- A mower's deck, with engine and generator, hangs on four of these: 43 kg in all.
- Datum: the pin's axis, on the lug's outboard face.
- An M8 screw clamps a sleeve with a 22 mm flange to that face. The lifting arm turns on the sleeve, with its middle 7.5 mm outboard.
- The deck's top face is 20 mm below the axis. The plate is 4 mm thick.
- At the rear pair the plate ends 14 mm behind the axis. Ahead there is room.
- Load: two lugs may carry everything. Across a 35° slope that is 173 N each, with 121 N sideways at the pin, and engine vibration on top.
- The pins must line up across separately built assemblies.
- Rain and clippings; 1200 a year.

Position matters more than strength here, so the lug locates itself. A 20 mm tab on its foot drops into a slot in the deck and ends 1 mm short of the plate's underside. The welder needs no measuring.

The lug is flat 4 mm S235, cut by laser. Around the 8.4 mm hole it has a 13 mm radius, which backs the whole sleeve flange.

The foot is lopsided: 13 mm behind the axis, because the plate ends there at 14 mm, and 35 mm ahead, where there is room. That gives a 48 mm seam on each side.

The arm pulls 9.5 mm from the lug's mid-plane and pushes sideways 20 mm above the deck, so the bending is 173 × 9.5 + 121 × 20 = 4060 N mm. On a 48 x 4 mm foot that is about 32 MPa, which leaves a wide margin for vibration. One shape serves all four places.

CAD program (build123d, mm):

```python
"""Deck lug. The origin is on the pin's axis at mid-thickness, 2 mm inboard of the brief's datum; x runs to the rear, z up."""

import math
from build123d import *

RAIL_Z = 277
LUG_T = 4
LUG_HOLE = 8.4
PIVOT_X = (-205, 50)
LINK, LINK_DROOP = 170, 12.5  # lower arms
LUG_TAB = 20
LUG_TAB_AHEAD = 10
DECK_TOP = 220
DECK_T = 4


def sin(angle):
    return math.sin(math.radians(angle))


def cos(angle):
    return math.cos(math.radians(angle))


def step(start, length, angle):
    """The point that lies so far from start, in that direction."""
    return start[0] + length * cos(angle), start[1] + length * sin(angle)


def bearing_of(a, b):
    return math.degrees(math.atan2(b[1] - a[1], b[0] - a[0]))


ORIGIN = (0, 0)
LINK_PIN = step(ORIGIN, LINK, -LINK_DROOP)
DECK_PINS = [(x + LINK_PIN[0], RAIL_Z + LINK_PIN[1]) for x in PIVOT_X]


def wrap(circles):
    """The direction of the outward normal along each straight run of a band round circles, anticlockwise."""
    pairs = zip(circles, circles[1:] + circles[:1])
    return [bearing_of(a, b) - math.degrees(math.acos((ra - rb) / math.dist(a, b))) for (a, ra), (b, rb) in pairs]


def hull(*circles, grow=0):
    """The outline of a band round circles (centre, radius), given anticlockwise."""
    normals = wrap(list(circles))
    with BuildSketch(mode=Mode.PRIVATE) as outline:
        with BuildLine():
            for k, (centre, radius) in enumerate(circles):
                arrive, leave = normals[k - 1], normals[k]
                following, its_radius = circles[(k + 1) % len(circles)]
                ThreePointArc(*(step(centre, radius + grow, arrive + (leave - arrive) % 360 * f) for f in (0, 0.5, 1)))
                Line(step(centre, radius + grow, leave), step(following, its_radius + grow, leave))
        make_face()
    return outline.sketch


def eye_plate(shape, thickness, hole):
    """A flat lug that stands across y, with its pin hole at the origin."""
    with BuildPart() as lug:
        with BuildSketch(Plane.XZ):
            add(shape)
            Circle(hole / 2, mode=Mode.SUBTRACT)
        extrude(amount=thickness / 2, both=True)
    return lug.part


foot = DECK_TOP - DECK_PINS[0][1]
with BuildSketch() as shape:
    add(hull((ORIGIN, 13), ((-34, foot + 1), 1), ((12, foot + 1), 1)))
    with Locations((-LUG_TAB_AHEAD, foot)):
        Rectangle(LUG_TAB, 2 * (DECK_T - 1))

result = eye_plate(shape.sketch, LUG_T, LUG_HOLE)
```
